- Slides to the right to free the handle of a hot-swap drive carrier, and springs back over the handle's hook.
- Positions: x right from the drive's centre line, y rearwards from the closed front, z from mid-height.
- Track in the PC-ABS front body: x 12.1 to 31.4, y 5.2 to 15.5, 12.0 mm high at its front and 12.2 at its rear. A steel sheet closes the rear.
- Two lips at y 4 to 5.2 leave an opening 10.2 mm high.
- The handle's end is at x 18.5 and the front panel's edge at x 34.
- Hook: 5 mm high, shank at x 14 to 16.4, barb to x 18.8 with its holding face at y 5.6. Behind the barb a 30 degree ramp runs from x 18.8 at y 6.2 to x 16.0 at the hook's end, y 11.0.
- Coil spring: 4 mm across, along x at y 8, z 0, from x 20.5 to a seat at x 32.6. It gives 2.7 to 4.8 N.
- A gloved finger must find it. 500 swaps; 300,000 pieces a year.

A finger pushes at the front while the spring pushes back at y 8, so the button tends to tilt. Two runners 16.6 mm long take that moment with about 2.4 N at each end, and friction stays near 1 N. Acetal slides well on the PC-ABS track, and moulding forms everything in one piece.

The runners are 11.7 mm high. They cannot pass the 10.2 mm opening, while the 10 mm cap can. The space between them is 7.6 mm high, which lets the hook through.

The nose reaches to x 16.8, so it holds the barb by 2.0 mm. The 2.7 mm stroke clears it with 0.7 mm to spare. The nose's front edge has a 30 degree ramp 0.5 mm wide, which meets the hook's longer one, so the closing hook pushes it aside.

A side pin in the mould forms the spring's socket in the web behind the cap. The cap is cored to a 1.6 mm skin and carries a rib 1 mm high for the finger.

The model, in FreeCAD:

```python
"""Release button."""

import FreeCAD as App
import Part
from FreeCAD import Vector
from math import radians, tan

DRAFT = 0.6
SHORT_DRAFT = 1
PARTING = 4
BACK = 15.5
WALL = 1.2
LATCH_X = (12, 31.5)
LEVER_SKIN = 1.6
RAMP = 30
BUTTON_X, BUTTON_H, BUTTON_FACE, GRIP_X, GRIP_RISE = (19.3, 28.7), 10, 0.3, (25.2, 26.8), 1
CATCH_Y = PARTING + WALL + 0.2
NOSE = 2.5
NOSE_H = 6.5
RUNNER_H = 11.7
SPRING_X = (20.5, 32.6)
SPRING_Y = 8
SPRING_D = 4


def drafted(ends, height, start, stop, taper, z=0):
    """A block between two ends, centred at height z, that narrows from y = start to y = stop."""
    inset = abs(stop - start) * tan(radians(taper))
    a, b = (0, inset) if stop > start else (inset, 0)
    x1, x2 = ends
    z1, z2 = z - height / 2, z + height / 2
    return Part.makeWedge(
        x1 + a, min(start, stop), z1 + a, z1 + b, x1 + b,
        x2 - a, max(start, stop), z2 - a, z2 - b, x2 - b,
    )


left, right = BUTTON_X

# cap
button = drafted(BUTTON_X, BUTTON_H, CATCH_Y, BUTTON_FACE, SHORT_DRAFT)

# rib for the finger
grip = drafted(GRIP_X, BUTTON_H - 0.2, BUTTON_FACE, BUTTON_FACE - GRIP_RISE, 5)

# the nose that holds the lever's hook, with its ramp
tip, front = left - NOSE, CATCH_Y - WALL
outline = [
    (tip, CATCH_Y),
    (tip, front + 0.8),
    (tip + 0.8 * tan(radians(RAMP)), front),
    (left + 0.5, front),
    (left + 0.5, CATCH_Y),
]
points = [Vector(x, y, -NOSE_H / 2) for x, y in outline]
nose = Part.Face(Part.makePolygon(points + points[:1])).extrude(Vector(0, 0, NOSE_H))

# two long runners, which pass the hook, and their web
runner_end = BACK - 0.2
gap = BUTTON_H - 2 * WALL
runner_z = (RUNNER_H + gap) / 4
runners = [
    drafted((LATCH_X[0] + 0.1, right), (RUNNER_H - gap) / 2, CATCH_Y, runner_end, DRAFT, z)
    for z in (-runner_z, runner_z)
]
web = drafted((left, left + 3), 2 * runner_z, CATCH_Y, runner_end, DRAFT)
button = button.multiFuse([grip, nose, web] + runners)

button = button.cut(
    drafted((left + 3, right - WALL), gap, CATCH_Y, BUTTON_FACE + LEVER_SKIN, SHORT_DRAFT)
)

# a socket keeps the spring close behind the cap
button = button.cut(
    Part.makeCylinder(SPRING_D / 2 + 0.1, 3, Vector(SPRING_X[0], SPRING_Y, 0), Vector(1, 0, 0))
)

result = button.removeSplitter()
Part.show(result)
```
